- Second shaft of a servo's reduction: one wheel driven by the motor, one pinion driving the next wheel, turning together.
- Datum: axis of a fixed 1.2 mm hardened pin; z = 0 on the thrust shim below.
- Driver: 9 teeth, module 0.2, 20°, shift +0.4, tip 2.32 mm; 4.9 mm away, top at z 0.6 mm. Reduction at least 4.2 to 1.
- Driven wheel: 46 teeth, module 0.2, 20°, shift −0.25, tip 9.5 mm; 5.65 mm away, z 0.8 to 1.6 mm. Reduction at least 4.5 to 1.
- Free circle 8.5 mm across; a stop passes over it at z 0.75 mm.
- Another gear on the pin rests on this one at z 1.75 mm.
- 0.026 N m peak, about 8,300 rpm, greased.
- No cutter below module 0.3; no bore ground under 3 mm.
- Yearly need: 10,000.

Both meshes are module 0.2, which the shop cannot cut, so wheel and pinion are moulded as one piece in 42CrMo4 and hardened. One piece also needs no joint between them.

The wheel has 40 teeth, for 4.44 to 1. Its shift of −0.6 keeps it to 8.2 mm across, inside the 8.5 mm circle. It is 0.6 mm thick, which leaves 0.15 mm under the passing stop.

The pinion has 10 teeth, for 4.6 to 1, shifted by +0.4 for stronger roots. It runs up to 1.75 mm, past the driven wheel, and its end carries the next gear on the pin.

The 1.21 mm bore gives 0.01 mm of play. It leaves about 0.22 mm of wall under the pinion's roots, the thinnest place. The bore is reamed before hardening, because it is too small to grind.

The model, in CadQuery:

```python
"""Low gear."""

from math import acos, cos, degrees, pi, radians, sin, tan
import cadquery as cq

COVER_H, MIDDLE_H, DECK_H = 4.6, 14.1, 0.7
Z_JOINT = COVER_H + MIDDLE_H
Z_DECK = Z_JOINT + DECK_H
EDGE = 0.1


class Gear:
    def __init__(self, module, teeth, shift, tip_d, pressure_angle=20):
        self.module = module
        self.teeth = teeth
        self.shift = shift
        self.tip_d = tip_d
        self.pressure_angle = pressure_angle


BACKLASH = 0.01  # off each gear's teeth
LOW_WHEEL = Gear(0.2, 40, -0.6, 8.2)
LOW_PINION = Gear(0.2, 10, 0.4, 2.52)
END_PLAY, PASSING = 0.05, 0.15  # under the top case; between gears that pass over each other
LOW_WHEEL_T = 0.6
HAT_WHEEL_T = 0.8
TIP_CHAMFER = 0.15  # on the upper tooth ends of wheel and pinion
SHIM_T = 0.1
GEAR_BORE = 1.21
Z_LOW_WHEEL = Z_DECK + SHIM_T
Z_HAT_WHEEL = Z_LOW_WHEEL + LOW_WHEEL_T + END_PLAY + PASSING
Z_HIGH_PINION = Z_HAT_WHEEL + HAT_WHEEL_T + PASSING
LOW_GEAR_H = Z_HIGH_PINION - Z_LOW_WHEEL


def polar(r, angle):
    return r * cos(radians(angle)), r * sin(radians(angle))


def toothed_blank(gear, height):
    """The round that a gear's teeth stand in, with its tips chamfered above."""
    return cq.Workplane("XY").circle(gear.tip_d / 2).extrude(height).edges(">Z").chamfer(TIP_CHAMFER)


def root_d(gear):
    return gear.module * (gear.teeth + 2 * gear.shift - 2.5)


def tooth_gaps(gear, z, height):
    """The gaps between a gear's involute teeth, with rounded roots, from height z up. A gap lies on +x."""
    alpha = radians(gear.pressure_angle)
    pitch_r = gear.module * gear.teeth / 2
    base_r, root_r, outer_r = pitch_r * cos(alpha), root_d(gear) / 2, gear.tip_d / 2 + 0.01
    thickness = gear.module * (pi / 2 + 2 * gear.shift * tan(alpha)) - BACKLASH

    def flank(r, side):
        roll = acos(min(base_r / r, 1))
        half_tooth = thickness / (2 * pitch_r) + tan(alpha) - alpha - tan(roll) + roll
        return polar(r, side * degrees(pi / gear.teeth - half_tooth))

    start_r = max(base_r, root_r + gear.module / 4)
    middle_r = 0.6 * start_r + 0.4 * outer_r
    gap = (
        cq.Workplane("XY", origin=(0, 0, z))
        .moveTo(*flank(start_r, -1))
        .threePointArc((root_r, 0), flank(start_r, 1))
        .threePointArc(flank(middle_r, 1), flank(outer_r, 1))
        .lineTo(outer_r + gear.module, 0)
        .lineTo(*flank(outer_r, -1))
        .threePointArc(flank(middle_r, -1), flank(start_r, -1))
        .close()
        .extrude(height)
        .val()
    )
    return cq.Workplane("XY").polarArray(0, 0, 360, gear.teeth).eachpoint(lambda loc: gap.moved(loc))


wheel = toothed_blank(LOW_WHEEL, LOW_WHEEL_T).cut(tooth_gaps(LOW_WHEEL, 0, LOW_WHEEL_T))
pinion = toothed_blank(LOW_PINION, LOW_GEAR_H).cut(tooth_gaps(LOW_PINION, LOW_WHEEL_T, LOW_GEAR_H))

result = (
    wheel.union(pinion)
    .faces(">Z")
    .workplane(origin=(0, 0, 0))
    .hole(GEAR_BORE)
    # the bore's lower mouth
    .edges(cq.selectors.BoxSelector((-1, -1, -0.1), (1, 1, 0.1), boundingbox=True))
    .chamfer(EDGE)
)
```
